When a robot puts its foam cutter away, the tool hangs from a stand. This part is what it hangs by.
- The stand has a horizontal peg of 45 mm. A rail keeps the tool from leaning, so the peg carries only weight.
- The part stands upright on a flat plate, 12 mm thick. Two M6 × 25 screws, 90 mm apart, come through that plate; the datum is midway between them.
- When parked, the plate is above the peg and the part points down.
- The robot may miss the peg by 4 mm sideways, and needs 20 mm of free lift to come off it. The tool must settle in the same place each time.
- Tool mass 25 kg, set down with up to three times its weight.
- 1,500 a year.

The load, 25 × 9.81 × 3 = 740 N, is small; finding the peg and settling on it shape the part. It is a flat eye, laser-cut from 12 mm 6061-T6 and then drilled.

The opening is 54 mm wide, so the peg has 4.5 mm on each side. The far end is half-round, but the end by the foot is a 90° V. In a half-round end the tool's own weight slides the eye along the curve toward the middle, but only until friction holds it. At a friction coefficient of 0.3 that can be 4.5 × sin 16.7° = 1.3 mm to either side, and the tool does not settle in the same place each time. The flanks of the V slope at 45°, well over those 16.7°, so the eye slides until the peg rests on both. The root is rounded to a radius of 15 mm, and the peg stays 3 mm clear of it. The opening is 72 mm high, which leaves 72 − 45 − 3 = 24 mm for lifting, and 21 mm with the robot 4 mm to one side.

Parked, the peg bears on the bridge between opening and foot. That bridge is 15 mm high at the root of the V and rests directly on the plate, so the weight goes through in compression and the screws carry almost none of it.

The foot is 128 mm long. Its two M6 threads run into the edge of the plate, with 3 mm of metal on either side and more than 20 mm to the opening. The far edge carries a small raised tip.

The model, in CadQuery:

```python
"""Parking eye, drawn lying flat: x runs along the foot, y from the plate toward the tip, z through the thickness.
The datum midway between the screws is at (0, 0, 6)."""

import math
import cadquery as cq

PITCH = 1  # ISO 261, coarse
PLATE = 12
EYE = [(-64, 0, 0), (64, 0, 0), (54, 104, 10), (10, 108, 6), (-2, 124, 5), (-16, 112, -5), (-54, 96, 10)]
EYE_HOLE = [(0, 30, 15), (12, 42, 15), (0, 60, 27), (-12, 42, 15)]  # by the foot a V of 90 degrees, which centres the peg


def belt(circles):
    """The outline that a belt takes round circles (x, y, radius), anticlockwise; a negative radius presses it in.
    Where the runs cross before they reach a circle, they meet in a sharp corner."""
    runs = []
    for (ax, ay, ra), (bx, by, rb) in zip(circles, circles[1:] + circles[:1]):
        length = math.hypot(bx - ax, by - ay)
        angle = math.atan2(by - ay, bx - ax) - math.acos((ra - rb) / length)
        out = cq.Vector(math.cos(angle), math.sin(angle))
        runs.append((cq.Vector(ax, ay) + out * ra, cq.Vector(bx, by) + out * rb))
    shape = cq.Workplane("XY").moveTo(runs[0][0].x, runs[0][0].y)
    for (start, end), (following, after), (_, _, r) in zip(runs, runs[1:] + runs[:1], circles[1:] + circles[:1]):
        run, next_run = end - start, after - following
        turn = run.cross(next_run).z
        if turn * r < 0:
            corner = end + run * ((following - end).cross(next_run).z / turn)
            shape = shape.lineTo(corner.x, corner.y)
        else:
            shape = shape.lineTo(end.x, end.y)
            if (following - end).Length > 1e-6:
                shape = shape.tangentArcPoint((following.x, following.y), relative=False)
    return shape.close()


d = 6
thread = 25 - PLATE + 2 * PITCH
depth = thread + 3 * PITCH
core = d - PITCH

# A tapped hole, drilled from the foot along y
drill = (
    cq.Workplane("XY")
    .polyline([
        (0, 0),
        (d / 2, 0),
        (d / 2, thread),
        (core / 2, thread),
        (core / 2, depth),
        (0, depth + 0.3 * core),
    ])
    .close()
    .revolve(360, (0, 0, 0), (0, 1, 0))
)

thickness = PLATE
piece = belt(EYE).extrude(thickness).cut(belt(EYE_HOLE).extrude(thickness))
for x in (-45, 45):
    piece = piece.cut(drill.translate((x, 0, thickness / 2)))

result = piece
```
